- Stops the sliding spool of an air valve at one end of its travel.
- Datum: the solid floor of a round recess in the valve's end cap. The recess is 28.5 mm across and 6 mm deep; the floor has a central blind hole, 10 mm across and 4 deep.
- The spool's flat end, 24 mm across inside its chamfer, must stop 6 mm above the floor.
- Control air enters through four 3 mm holes in the recess wall, centred 3.5 mm above the floor. It has to reach the spool's end while the spool rests on this part.
- Load: 421 N held, plus a blow estimated at 0.3 J, up to 175 times a minute. More than 4.5 mm of give would open a supply port.
- It must stay in place when the cap is taken off.
- 8,000 a year.

Repeated blows and a need for little give suggest a tough elastomer, and the shape suits a simple mould, so this is injection-moulded TPU.

It is a disc 6 mm thick. Next to the floor it is 27 mm across. Above 2 mm it narrows to about 25 mm, which leaves a ring-shaped gap in front of the air holes. From there a cross of slots, 4 mm wide and 3 mm deep, leads the air under the spool's end.

The four pads left between the slots carry the spool on about 275 mm², so 421 N presses them with only 1.5 MPa. The lower 3 mm stays whole, apart from the vent.

A peg 10.6 mm across is pressed into the 10 mm hole and holds the disc in the cap. Its 3 mm vent runs right through, so that pressure trapped behind the peg can't push it out.

The model, in CadQuery:

```python
"""Spool bumper. z = 0 is the face that the spool strikes; z runs into the cap, whose recess floor lies at z = 6."""

import cadquery as cq

NOSE_HOLE = 3
STOP_D = 27
STOP_T = 6
STOP_PEG = 10

peg, vent = STOP_PEG / 2, NOSE_HOLE / 2  # the vent evens the pressure behind the peg
bumper = (
    cq.Workplane("XZ")
    .polyline([
        (vent, 0),
        (STOP_D / 2 - 1, 0),
        (STOP_D / 2 - 0.8, STOP_T - 2),
        (STOP_D / 2 - 0.05, STOP_T - 1.5),
        (STOP_D / 2, STOP_T),
        (peg + 0.3, STOP_T),
        (peg + 0.25, STOP_T + 2.3),
        (peg - 0.3, STOP_T + 3),
        (vent + 0.2, STOP_T + 3),
    ])
    .close()
    .revolve(360, (0, 0, 0), (0, 1, 0))
)

slots = (
    cq.Workplane("XY")
    .polyline([
        (STOP_D, -2), (STOP_D, 2), (2, 2),
        (2, STOP_D), (-2, STOP_D), (-2, 2),
        (-STOP_D, 2), (-STOP_D, -2), (-2, -2),
        (-2, -STOP_D), (2, -STOP_D), (2, -2),
    ])
    .close()
    .extrude(3, taper=5)
)
bumper = bumper.cut(slots)  # pilot air reaches the spool's end through these

result = bumper
```
